All six sockets of a power strip share one earth conductor, which also grips the centre pin of Italian plugs. Datum: row centre, z up from the strip's underside.

- Earth pins of 4 or 5 mm at x = ±22, ±66, ±110, y = 0, ending at z = 9. They must connect before the live pins, whose contacts close at z = 15.3.
- An insulating barrier round each leaves 9.2 × 5.6 mm, up to z = 19.7.
- A brass side-earth clip lies under the bar at each socket, 8 mm wide, top at z = 3.2, with a 2.1 mm hole at y = 7.5; it is to be located and joined permanently.
- Live metal to stay 3 mm away from: grips that begin 7.4 mm either side of each earth pin's centre, links out to y = 6.3 between the sockets, and a flange at y = 12.7 down to z = 8.5.
- Screw towers of the base at x = ±44 reach in to y = 14.5.
- The cord's 1.5 mm² earth core arrives near x = 138, y = 7, z = 8.6.
- Fault current of a 16 A circuit.
- Needed: 200,000 a year.

Making the grips and the conductor in one stamping leaves no joint between them. Phosphor bronze, 0.7 mm thick, serves both as spring and conductor.

The spine is 4.2 mm wide, a section of 2.9 mm², and runs at y = 12.1. There it lies 3.7 mm from the live links and 4.6 mm below the flange, and passes the screw towers with 0.3 mm to spare. The pads and leaves reach 4 mm either side of each pin's centre, which leaves 3.4 mm to the live grips.

Each grip has two leaves 5 mm wide and 2.7 mm apart. Their necks are at z = 17.5, so a pin meets them 2.2 mm before the live contacts close. They spring along the strip, where the barrier has its longer side.

Beside each grip is a pad 8 mm wide for spot-welding the clip. A half-sheared peg, 2 mm across and 0.4 mm high, enters the clip's hole and fixes its place without another part. The clip can still turn on a single round peg, so the weld fixture must hold its edges flush with the pad's, which is as wide.

At the cord end a tab 5 mm wide turns upright, with a 2 mm hole for the core.

CAD program (FreeCAD, mm):

```python
"""Earth bar. One stamping with its six centre grips, whose leaves spring along the strip."""

import math

import FreeCAD as App
import Part
from FreeCAD import Vector

BASE_WALL = 2.2
COUNT, PITCH = 6, 44
SOCKETS = [PITCH * (i - (COUNT - 1) / 2) for i in range(COUNT)]
WIRE_HOLE = 2
CLIP_T = 1
CLIP_W = 8
CLIP_TOP = BASE_WALL + CLIP_T
EARTH_T, EARTH_R, EARTH_Y, EARTH_W, EARTH_WIRE_X, EARTH_TAB_W = 0.7, 1.4, 12.1, 4.2, 138, 5
EARTH_FROM = SOCKETS[0] - CLIP_W / 2
EARTH_TO = EARTH_WIRE_X + EARTH_TAB_W / 2
LEAF_W, LEAF_Z, LEAF_NECK, PAD_Y = 5, CLIP_TOP + EARTH_T / 2, 3.6, 3.5
LEAF_LINE = [(0, LEAF_Z), (4, LEAF_Z), (1.58, 18.05), (2.75, 19.35)]  # as (x, z): 2.7 apart, and met 2.2 before the live jaws
EARTH_TAB_LINE, EARTH_TAB_R, EARTH_WIRE_Z = [(EARTH_Y, LEAF_Z), (7, LEAF_Z), (7, 11)], 2.2, 8.6
DOWEL_Y = 7.5
DOWEL_D = 2
DOWEL_H = 0.4


def both_sides(line):
    return [(-y, z) for y, z in line[:0:-1]] + line[1:]


def bent_strip(line, thickness, width, radius):
    points = [Vector(-width / 2, y, z) for y, z in line]
    normals = [Vector(1, 0, 0).cross(b - a).normalize() for a, b in zip(points, points[1:])]
    half = thickness / 2

    # each bend: its centre, its signed middle radius and the normals along it
    bends = []
    for corner, n1, n2 in zip(points[1:-1], normals, normals[1:]):
        r = math.copysign(radius + half, n1.cross(n2).x)
        centre = corner + (n1 + n2) * (r / (1 + n1.dot(n2)))
        bends.append((centre, r, (n1, (n1 + n2).normalize(), n2)))

    # out along one face of the strip and back along the other
    start = points[0] + normals[0] * half
    profile = []
    here = start
    for centre, r, along in bends:
        a, middle, b = [centre + n * (half - r) for n in along]
        profile += [Part.LineSegment(here, a), Part.Arc(a, middle, b)]
        here = b
    for end in (points[-1] + normals[-1] * half, points[-1] - normals[-1] * half):
        profile.append(Part.LineSegment(here, end))
        here = end
    for centre, r, along in reversed(bends):
        a, middle, b = [centre - n * (half + r) for n in reversed(along)]
        profile += [Part.LineSegment(here, a), Part.Arc(a, middle, b)]
        here = b
    last = points[0] - normals[0] * half
    profile += [Part.LineSegment(here, last), Part.LineSegment(last, start)]

    wire = Part.Wire([curve.toShape() for curve in profile])
    return Part.Face(wire).extrude(Vector(width, 0, 0))


bar = Part.makeBox(EARTH_TO - EARTH_FROM, EARTH_W, EARTH_T, Vector(EARTH_FROM, EARTH_Y - EARTH_W / 2, CLIP_TOP))
leaves = bent_strip(both_sides(LEAF_LINE), EARTH_T, LEAF_W, EARTH_R).rotated(Vector(0, 0, 0), Vector(0, 0, 1), 90)

parts = []
dowels = []
for x in SOCKETS:
    parts.append(Part.makeBox(LEAF_NECK, EARTH_Y, EARTH_T, Vector(x - LEAF_NECK / 2, 0, CLIP_TOP)))
    # pad that the clip is welded to
    parts.append(Part.makeBox(CLIP_W, EARTH_Y - PAD_Y, EARTH_T, Vector(x - CLIP_W / 2, PAD_Y, CLIP_TOP)))
    parts.append(leaves.translated(Vector(x, 0, 0)))
    dowels.append(Part.makeCylinder(DOWEL_D / 2, DOWEL_H, Vector(x, DOWEL_Y, CLIP_TOP - DOWEL_H)))

bar = bar.multiFuse(parts + dowels)
bar = bar.cut(Part.makeCompound(dowels).translated(Vector(0, 0, EARTH_T)))

# solder tab
tab = bent_strip(EARTH_TAB_LINE, EARTH_T, EARTH_TAB_W, EARTH_TAB_R).translated(Vector(EARTH_WIRE_X, 0, 0))
wire_hole = Part.makeCylinder(
    WIRE_HOLE / 2,
    2 * EARTH_T,
    Vector(EARTH_WIRE_X, EARTH_TAB_LINE[-1][0] - EARTH_T, EARTH_WIRE_Z),
    Vector(0, 1, 0),
)
bar = bar.fuse(tab).cut(wire_hole)

result = bar.removeSplitter()
Part.show(result)
```
